A flat cable 15 mm wide loops to a moving carriage, and its fixed end must be held out in front of an upright frame plate. Two M3 screws come through the plate from behind, 7 mm apart, one above the other. Measured forward from the plate's face and level with the middle of those screws, the cable's middle lies at 37 mm, on the right side, under a clamp with two M2.5 screws 20 mm apart along the same line. On the left, a plastic cover's pad bears 3 mm beside the screws' line, and an M3 screw fixes it at 52 mm. A hand may push the cover inward there with 50 N. One goes into each of 600 instruments a year.

One straight bar does both jobs: it carries the clamp on its right and stiffens the cover on its left. It is sawn from 14 x 6 mm aluminium flat bar, so only the ends are cut and the holes drilled and tapped in a jig. A bent bracket would need a tool for its angle and would be softer.

The bar is 6 mm thick, which puts its left face on the cover's pad. At its root the push gives 50 x 52 / (14 x 36 / 6) = 31 MPa, low for this alloy. The height of 14 mm has room for two M3 threads in the end, 7 mm apart.

At 56 mm long, it ends 4 mm past the cover's screw. That screw and the front clamp screw are 5 mm apart, which leaves 2.25 mm of metal between their holes. The bar is anodised black.

CAD program (build123d, mm):

```python
"""Cable post. It holds the flat loop's fixed end, and braces the front cover's left wall."""

from build123d import *

cover_tie_y = 32
bar_t, bar_h, bar_screw_pitch = 6, 14, 7  # the flat bar's thickness and height, and the pitch of the two screws in its end
spine_y = 84
cable_post_z = 214
cable_post_size = (bar_t, 56, bar_h)
cable_w = 15  # 14-way flat cable (FFC) of 1 mm pitch
cable_y = 47
cable_clamp_pitch = cable_w + 5
long_thread = 7
pitches = {2: 0.4, 2.5: 0.45, 3: 0.5, 4: 0.7, 5: 0.8, 6: 1}
UP = (0, 0, 1)
AFT = (0, 1, 0)
LEFT = (-1, 0, 0)
RIGHT = (1, 0, 0)


def shifted(points, by):
    return [(u + by[0], v + by[1]) for u, v in points]


def front(y):
    """An upright plane: sketched in x and z, facing the user."""
    return Plane.XZ.offset(-y)


def side(x):
    """An upright plane: sketched in y and z, facing right."""
    return Plane.YZ.offset(x)


def at(point, way, across=None):
    """A place at point whose z axis runs along way."""
    return Location(Plane(origin=point, z_dir=way, x_dir=across or (AFT if abs(way[0]) > 0.9 else RIGHT if abs(way[0]) < 1e-6 else Vector(UP).cross(Vector(way)))))


def seats(plane, points, flip=False):
    """Places on a plane that face as it does, or the other way."""
    return [Location(Plane(origin=plane.from_local_coords(p), x_dir=plane.x_dir, z_dir=-plane.z_dir if flip else plane.z_dir)) for p in points]


class Recess(BasePartObject):
    """A round hollow under each place, from its section (radius, depth)."""

    def __init__(self, *section):
        points = [(0, 0), *section] + [(0, section[-1][1])] * bool(section[-1][0])
        face = Face(Wire.make_polygon([(r, 0, -depth) for r, depth in points]))
        super().__init__(Solid.revolve(face, 360, Axis.Z), mode=Mode.SUBTRACT)


def plain(d, depth):
    return (d / 2, 0), (d / 2, depth)


def tapped(size, depth):
    """A blind thread, over a core hole that is two pitches deeper."""
    core, deep = size - pitches[size], depth + 2 * pitches[size]
    return (size / 2, 0), (size / 2, depth), (core / 2, depth), (core / 2, deep), (0, deep + 0.3 * core)


bar_screws = [(0, v * bar_screw_pitch / 2) for v in (-1, 1)]
bar_end_places = seats(front(0), bar_screws, flip=True)
cable_clamp_screws = [(cable_y + u * cable_clamp_pitch / 2, cable_post_z) for u in (-1, 1)]
cable_post_tie_place = at((-bar_t / 2, cover_tie_y - spine_y, 0), LEFT)
cable_post_side_places = seats(side(cable_post_size[0] / 2), shifted(cable_clamp_screws, (-spine_y, -cable_post_z)))

with BuildPart() as post:
    Box(*cable_post_size, align=(Align.CENTER, Align.MAX, Align.CENTER))
    with Locations(*bar_end_places):
        Recess(*tapped(3, long_thread))
    with Locations(cable_post_tie_place):
        Recess(*plain(3, bar_t))
    with Locations(*cable_post_side_places):
        Recess(*plain(2.5, cable_post_size[0]))

result = post.part
```
